- Part: the bottom plate of a welded box girder, 900 mm deep, in a travelling bridge. The girder bends under 175 kN m.
- Two 5 mm webs stand on it, 290 mm apart inside. Their lower edges are straight for 16,600 mm and then slope up.
- Datum: mid-length, on the centreline. Six brackets hang below at 1,100, 4,650 and 6,850 mm either side. Each has four 13.5 mm holes, 160 mm apart along the girder and 220 across.
- Two cross frames hang at 6,050 mm either side, each with six such holes: three across at 125 mm pitch, in two rows 460 mm apart.
- The worst hole must carry a 10 kN pull.
- The box's inside can't be reached once it is closed.
- 12 a year, for indoor use.

Nobody can hold a nut inside a closed box, so the plate itself must be the nut. At 12 mm thick it gives an M12 thread one diameter of length. A 10 kN pull over about 340 mm² of thread is 30 MPa in shear.

The same thickness is ample for bending. The flange force is roughly 175 kN m / 0.9 m = 194 kN. On 370 x 12 mm, less three 12 mm holes, that is 48 MPa in S355. The 370 mm width leaves 35 mm outside each web for the neck weld.

The plate is laser cut to 16,600 mm, the straight part of the webs, and spliced from shorter lengths. I don't cut its 36 holes then. Welding pulls a girder this long, so they are drilled and tapped afterwards, marked from the brackets' and frames' own pads.

The part in OpenSCAD (millimetres):

```openscad
// Girder sole.

$fn = 96;

GIRDER_W = 370;
SOLE_T = 12;
SOLE_L = 16600;
SOLE_BOLT_X = 110;
FRAME_Y = 6050;
FRAME_BOLTS = [125, 460, 3, 2];
POST_PITCH = 2200;
GUARD_Y = [-5750, 0, 5750];
BRACKET_BOLT_Y = 80;

module grid(dx, dy, nx = 2, ny = 2) {
    for (i = [0 : nx - 1], j = [0 : ny - 1])
        translate([dx * (i - (nx - 1) / 2), dy * (j - (ny - 1) / 2)])
            children();
}

linear_extrude(SOLE_T)
    difference() {
        square([SOLE_L, GIRDER_W], center = true);

        for (y = GUARD_Y, s = [-1, 1])
            translate([y + s * POST_PITCH / 2, 0])
                grid(2 * BRACKET_BOLT_Y, 2 * SOLE_BOLT_X)
                    circle(d = 12);  // M12 for the guard brackets

        for (x = [-FRAME_Y, FRAME_Y])
            translate([x, 0])
                rotate(90)
                    grid(FRAME_BOLTS[0], FRAME_BOLTS[1], FRAME_BOLTS[2], FRAME_BOLTS[3])
                        circle(d = 12);  // M12 for the cross frames
    }
```
